The lower rear of a camera pan head houses drives and a control board. It needs a removable cover that also carries the connectors. 40 a year; indoors, some dust.

Coordinates: x along the 266 mm wide head from its middle, height from the tilt axis, out from the upright plate.

- Two 12 mm side walls at x = ±127. Their edge runs, as (out, height): (109, -80), (199, -80), (229, -136), (229, -322), (72, -322). Its corners at out 199 and 229 are rounded to 4.5 mm. M4 threads at out 229, heights -148, -222 and -297.
- Another cover meets it at (109, -80); the head's base ends at out 70.
- On the rear face: a connector panel 186 x 96 mm at (22, -270), M3 screws at ±87, ±42 from its centre; a trimmer door 18 x 50 mm at (46, -192), one M3 screw 7 mm below its centre; an upright 25-pole D-sub port at (-98, -262).
- On the slope: three 8 mm lamps at x = -94, -41 and 80.

One sheet can follow the side walls' whole edge, so the cover is a single 1.5 mm blank of 5052-H32, laser-cut and folded three times to a 2 mm inner radius. This alloy takes such bends, and a light cover is easy to lift off with its connectors.

It is 266 mm wide, flush with the side walls' outer faces, and held by six M4 screws. The top edge stops 2 mm short of the meeting line with the other cover. The underside runs in to 72 mm and leaves 2 mm to the base.

Behind the connector panel is a 164 x 74 mm opening, so the panel laps it by 11 mm all round. The door's opening is 11 x 20 mm. In 1.5 mm sheet an M3 thread would have three turns, so panel and door screw into five self-clinching nuts. The D-sub port has a cut-out with open ears for its jack posts. Lamps sit in 8.3 mm holes.

CAD program (OpenSCAD, mm):

```openscad
// Electronics cover. Here y is the height and z is out from the upright plate, so +z points out.

$fn = 96;
EPS = 0.01;

CLEARANCE_M4 = 4.5;
CLINCH_M3 = 4.2;  // hole for a self-clinching nut

BEND_R = 2;
HEAD_HALF = 133;
CHEEK_T = 12;
SKIN = 1.5;
CHEEK_X = HEAD_HALF - CHEEK_T / 2;
BOX_SKIN = [[109, -80], [199, -80], [229, -136], [229, -322], [72, -322]];  // [z, y] along the inner face
START_GAP = 2;  // the sheet starts this far along its first flat
BOX_SCREW_H = [-148, -222, -297];
BOX_LAMPS = [-94, -41, 80];
LAMP_D = 8.3;
PANEL_AT = [22, -270];
CONNECTOR_PANEL = [186, 96];
CONNECTOR_SCREWS = [87, 42];
LENS_PORT = [-98, -262];
SHELL_B = [41.3, 47.04];
SHELL_H = 10.7;
DOOR_AT = [46, -192];
DOOR = [18, 50];
BOX_FACE = BOX_SKIN[2][0] + SKIN;

module rounded_rectangle(size, r) {
    offset(r = r)
        square([size[0] - 2 * r, size[1] - 2 * r], center = true);
}

// Cuts a flat shape through the sheet, whose outer face is at z = 0.
module through_skin() {
    translate([0, 0, -SKIN - EPS])
        linear_extrude(SKIN + 2 * EPS)
            children();
}

module drill(diameter) {
    through_skin() circle(d = diameter);
}

// The space inside the bends, run on to z = 0 and grown by t.
module bent_outline(t = 0) {
    offset(r = BEND_R + t)
        offset(delta = -BEND_R)
            polygon(concat(
                [[0, BOX_SKIN[0][1]]],
                [for (i = [1:3]) BOX_SKIN[i]],
                [[0, BOX_SKIN[4][1]]]
            ));
}

// The section of the folded sheet, x out from the plate and y up.
module cover_section() {
    difference() {
        bent_outline(SKIN);
        bent_outline();
        // free edge at the top
        translate([-10, -200])
            square([BOX_SKIN[0][0] + START_GAP + 10, 200]);
        // free edge at the bottom
        translate([-10, -400])
            square([BOX_SKIN[4][0] + 10, 400]);
    }
}

module at_lamps() {
    a = BOX_SKIN[1];
    b = BOX_SKIN[2];
    for (x = BOX_LAMPS)
        translate([x, (a[1] + b[1]) / 2, (a[0] + b[0]) / 2])
            rotate([-atan2(b[0] - a[0], a[1] - b[1]), 0, 0])
                translate([0, 0, SKIN])
                    children();
}

// Passes the rear shell; the jack posts go through its two open ears.
module port_cut_out(shell) {
    through_skin() {
        rounded_rectangle([shell[0] + 0.7, SHELL_H + 0.6], 1);
        hull()
            for (s = [1, -1])
                translate([s * shell[1] / 2, 0])
                    circle(d = 3.2);
    }
}

module face_cut_outs() {
    translate(PANEL_AT)
        through_skin()
            rounded_rectangle([CONNECTOR_PANEL[0] - 22, CONNECTOR_PANEL[1] - 22], 4);
    translate([DOOR_AT[0], DOOR_AT[1] + 10])
        through_skin()
            rounded_rectangle([DOOR[0] - 7, 20], 2);

    translate(LENS_PORT)
        rotate(90)
            port_cut_out(SHELL_B);

    for (s = [1, -1], h = BOX_SCREW_H)
        translate([s * CHEEK_X, h])
            drill(CLEARANCE_M4);

    for (sx = [1, -1], sy = [1, -1])
        translate([PANEL_AT[0] + sx * CONNECTOR_SCREWS[0], PANEL_AT[1] + sy * CONNECTOR_SCREWS[1]])
            drill(CLINCH_M3);
    translate([DOOR_AT[0], DOOR_AT[1] - 7])
        drill(CLINCH_M3);
}

module electronics_cover() {
    difference() {
        rotate([0, -90, 0])
            linear_extrude(2 * HEAD_HALF, center = true)
                cover_section();
        translate([0, 0, BOX_FACE])
            face_cut_outs();
        at_lamps()
            drill(LAMP_D);
    }
}

electronics_cover();
```
